- Puts scales on the control panel of a medical exerciser, round one speed dial and two knee-angle dials, and leaves a lamp in view.
- Datum: the housing's x and y.
- It lies on a sunk flat with corners (110, -62), (169, -60), (229, -170), (110, -170), rounded 4. The outer side is open and ends at the housing's edge, which is sharp. The wall there is an arc of radius 452 about (72, 290) at the seam, 14 mm below the flat, and leans in 3 degrees, so the edge has a radius of 451.3.
- Dials at (126, -80) for speed, (126, -121) for the angle of extension and (166, -121) for that of flexion. Each has a collar 11 mm round, and a 15.6 mm knob whose underside is 2 mm above the flat.
- Lamp lens at (163, -80), head 4 mm round and 1 mm high, which should not stand proud.
- Dials turn 270 degrees: speeds 1 to 5; angles -5 to 115, marked every ten.
- Wiped with disinfectant daily, for years.
- 1,500 a year.

Marks printed on the face would wear off under daily wiping, so all marks are engraved 0.3 mm deep. Self-adhesive polyester sheet stands the disinfectant, and one laser job engraves and cuts it without a tool.

A thickness of 1 mm brings the surface level with the lens's head and leaves 1 mm under the knobs. The outline keeps 1 mm inside the sunk flat. On the open side it stops 4.5 mm short of the seam's arc, which is 3.8 mm short of the housing's edge, so a cloth drawn over that edge is less apt to catch it and lift it.

The holes are 11.6 mm for the collars and 4.4 mm for the lens, 0.3 and 0.2 mm clear all round. Ticks run from 9.5 to 12.5 mm from each dial's centre, outside the knob, and are 0.4 mm wide. The speed dial has five and each angle dial thirteen, 22.5 degrees apart. With ticks alone nobody can read the angle set or tell extension from flexion, and a knee could be bent too far. So the same laser job engraves figures 2.5 mm high outside the ticks, 15.5 mm from each dial's centre: 1 to 5 for speed and every second angle from -5 to 115. Each dial's name, speed, extension or flexion, is as high and lies 19 mm below its centre; the speed dial's name is 22 mm from the centre of the dial under it, so it lies nearer its own. All are in lines 0.3 mm wide, and upright for a reader at the open side.

The figures rise clockwise, as people expect of a dial. The control board must read all three dials that way, with the lowest value at the anticlockwise end, and this is asked of its designer.

The model, in build123d:

```python
"""Overlay."""

import math
from functools import cache
from build123d import *

FOOT_SIDE, FOOT_BACK, FOOT_FRONT = (72, 290, 452), (-413, 436), (669, 400)  # the walls are arcs: centre, radius
PANEL = [(110, -62), (169, -60), (229, -170), (110, -170)]
DIALS, LAMP = [(126, -80), (126, -121), (166, -121)], (163, -80)
LENS_D = 4
COLLAR = (11, 3)                        # round each dial's shaft, under its knob, keeps spills out


def sin(a):
    return math.sin(math.radians(a))


def cos(a):
    return math.cos(math.radians(a))


def polar(r, a, origin=(0, 0)):
    return origin[0] + r * cos(a), origin[1] + r * sin(a)


def heading(p, q):
    return math.degrees(math.atan2(q[1] - p[1], q[0] - p[0]))


def side_arcs(x, y, r):
    """The lens between a housing's two curved sides."""
    with BuildSketch() as sketch:
        with Locations((x, -y)):
            Circle(r)
        with Locations((x, y)):
            Circle(r, mode=Mode.INTERSECT)
    return sketch.sketch


@cache
def foot_plan(inset):
    with BuildSketch() as sketch:
        add(side_arcs(*FOOT_SIDE[:2], FOOT_SIDE[2] - inset))
        with Locations((FOOT_FRONT[0], 0)):
            Circle(FOOT_FRONT[1] + inset, mode=Mode.SUBTRACT)
        with Locations(Location((FOOT_BACK[0], 0), 180)):
            Circle(FOOT_BACK[1] + inset, mode=Mode.SUBTRACT)
        fillet(sketch.vertices(), 16 - inset)
    return sketch.sketch


def panel_plan(inset):
    with BuildSketch() as sketch:
        Polygon(*reversed(PANEL), align=None)
        if inset:
            offset(amount=inset, kind=Kind.INTERSECTION)
        fillet(sketch.vertices(), 4 + inset)
    return sketch.sketch


OVERLAY_T, TICK = 1, (9.5, 12.5)
OVERLAY_HOLES = COLLAR[0] + 0.6, LENS_D + 0.4
DIAL_LABELS = ("SPEED", "EXTENSION", "FLEXION")
FIGURE_R, LABEL_DROP = 15.5, 19         # from a dial's centre to the middle of its figures, and down to that of its name
GRID, ADVANCE, LINE_W = 0.55, 3.5, 0.3  # letters are drawn on a grid, 2.5 high over their lines: its pitch, steps to the next letter, width of line
# The strokes of each letter, through points given by column (0 to 2) and row (0 to 4)
STROKES = {
    "-": "0222", "1": "031410", "2": "042422020020", "3": "04242000 0222", "4": "040222 2420", "5": "240402222000",
    "7": "042410", "9": "220204242000", "D": "00041423211000", "E": "24040020 0212", "F": "240400 0212", "I": "1410",
    "L": "040020", "N": "00042024", "O": "0004242000", "P": "0004242202", "S": "240402222000", "T": "0424 1410", "X": "0024 0420"}


def overlay_outline():
    with BuildSketch() as sketch:
        add(panel_plan(-1))
        add(foot_plan(4.5), mode=Mode.INTERSECT)
        fillet(sketch.vertices().sort_by(Axis.Y)[:2], 3)
    return sketch.sketch


def dial_ticks():
    """(dial, angle) of each tick, clockwise: speeds 1 to 5, and every ten degrees from -5 to 115."""
    return [(dial, 135 - 270 * k / (count - 1)) for dial, count in zip(DIALS, (5, 13, 13)) for k in range(count)]


def dial_texts():
    """(text, middle) of each dial's name and figures: every speed, and every second angle."""
    speeds, angles = range(1, 6), range(-5, 116, 20)
    texts = []
    for dial, label, figures in zip(DIALS, DIAL_LABELS, (speeds, angles, angles)):
        texts.append((label, (dial[0], dial[1] - LABEL_DROP)))
        texts += [(str(figure), polar(FIGURE_R, 135 - 270 * k / (len(figures) - 1), dial)) for k, figure in enumerate(figures)]
    return texts


def lettering(text, middle):
    """The lines of a text, upright about its middle."""
    x0, y0 = middle[0] - GRID * (ADVANCE * (len(text) - 1) / 2 + 1), middle[1] - 2 * GRID
    lines = []
    for k, letter in enumerate(text):
        for stroke in STROKES[letter].split():
            points = [(x0 + GRID * (ADVANCE * k + int(i)), y0 + GRID * int(j)) for i, j in zip(stroke[::2], stroke[1::2])]
            for p, q in zip(points, points[1:]):
                place = Location(((p[0] + q[0]) / 2, (p[1] + q[1]) / 2), heading(p, q))
                lines.append(place * Face.make_rect(math.dist(p, q) + LINE_W, LINE_W))
    return lines


with BuildPart() as part:
    with BuildSketch():
        add(overlay_outline())
        with Locations(*DIALS):
            Circle(OVERLAY_HOLES[0] / 2, mode=Mode.SUBTRACT)
        with Locations(LAMP):
            Circle(OVERLAY_HOLES[1] / 2, mode=Mode.SUBTRACT)
    extrude(amount=OVERLAY_T)
    with BuildSketch(Plane.XY.offset(OVERLAY_T)):
        with Locations(*(Location(polar(sum(TICK) / 2, a, dial), a) for dial, a in dial_ticks())):
            Rectangle(TICK[1] - TICK[0], 0.4)
        add([line for text, middle in dial_texts() for line in lettering(text, middle)])
    extrude(amount=-0.3, mode=Mode.SUBTRACT)

result = part.part
```
